Each pole of a push-in terminal needs a conductor that joins two supply wires and one thin heater lead. It must also take the clamping force itself, because the plastic round it would creep.

The chamber is 7.2 wide and 13.7 long. Taking the conductor's front end and the inner face of its floor as datum, the two wires come in at x ±2.2, height 6.4, through 2.4 mm throats, and are pressed upward. Their contact face is at height 7.2. A steel spring 6.8 wide lies on the floor below them. A release plunger, 2 wide, comes down on the centreline and needs the space from 0 to 6.8 behind the front end. The heater lead, 0.5 mm², is welded on top near the back. Up to 4 A may loop through. That makes 80,000 a year for 40,000 products.

The conductor closes round the spring: a floor, a back and a roof folded from one strip, so wire and spring push against the same piece of metal. Brass C260 folds well and conducts well enough. It is stamped 0.8 mm thick and 6.8 mm wide, bent on a 0.8 mm inner radius, and tinned for the contacts.

The floor is 13.4 mm long, and the back also stops a wire that is stripped too long. The roof's front lip flares up 0.7 mm over 2.7 mm, so that a wire from the throat slides under it and doesn't butt on the edge. A notch 2.4 mm wide lets the plunger through.

Even one strip beside the notch has 2.2 × 0.8 = 1.8 mm², so 4 A is only 2.3 A/mm² there. The flat roof behind the notch leaves room for the lead's weld.

The part in CadQuery (millimetres):

```python
"""Current bar. Its flared lip leads the wire in, and the notch lets the lever's plunger pass."""

from math import atan2, cos, sin, tan
import cadquery as cq

BLOCK_WALL = 1
BAR_W, BAR_T, BAR_R, BAR_GAP, BAR_L, BAR_LIP = 6.8, 0.8, 0.8, 7.2, 13.4, 3.2
BAR_FLARE = 0.7
BAR_FLARE_L = 2.7
BAR_NOTCH_W = 2.4
BAR_NOTCH_L = 3.8
BAR_TOP = BLOCK_WALL + BAR_GAP + 2 * BAR_T
BAR_UPPER = BAR_GAP + BAR_T / 2

# Corners of the strip's two sides as (y, z), from the foot to the lip
flare = atan2(BAR_FLARE, BAR_FLARE_L)
miter = BAR_T / 2 * tan(flare / 2)
lip_y, lip_z = BAR_T / 2 * sin(flare), BAR_T / 2 * cos(flare)
outside = [
    (0, -BAR_T),
    (BAR_L, -BAR_T),
    (BAR_L, BAR_GAP + BAR_T),
    (BAR_LIP + BAR_FLARE_L + miter, BAR_GAP + BAR_T),
    (BAR_LIP + lip_y, BAR_UPPER + BAR_FLARE + lip_z),
]
inside = [
    (0, 0),
    (BAR_L - BAR_T, 0),
    (BAR_L - BAR_T, BAR_GAP),
    (BAR_LIP + BAR_FLARE_L - miter, BAR_GAP),
    (BAR_LIP - lip_y, BAR_UPPER + BAR_FLARE - lip_z),
]


def corners(*points):
    """Selector for the edges across the strip at three (y, z) corners."""
    a, b, c = [cq.selectors.NearestToPointSelector((0, y, z)) for y, z in points]
    return a + b + c


# The flare bends the other way, so its inner radius is on the outside
bent = (
    cq.Workplane("YZ", origin=(-BAR_W / 2, 0, 0))
    .polyline(outside + inside[::-1])
    .close()
    .extrude(BAR_W)
    .edges(corners(inside[1], inside[2], outside[3]))
    .fillet(BAR_R)
    .edges(corners(outside[1], outside[2], inside[3]))
    .fillet(BAR_R + BAR_T)
)

notch = cq.Workplane("XY", origin=(0, 0, 1)).box(
    BAR_NOTCH_W, BAR_LIP + BAR_NOTCH_L, BAR_TOP - 1, centered=(True, False, False)
)

result = bent.cut(notch)
```
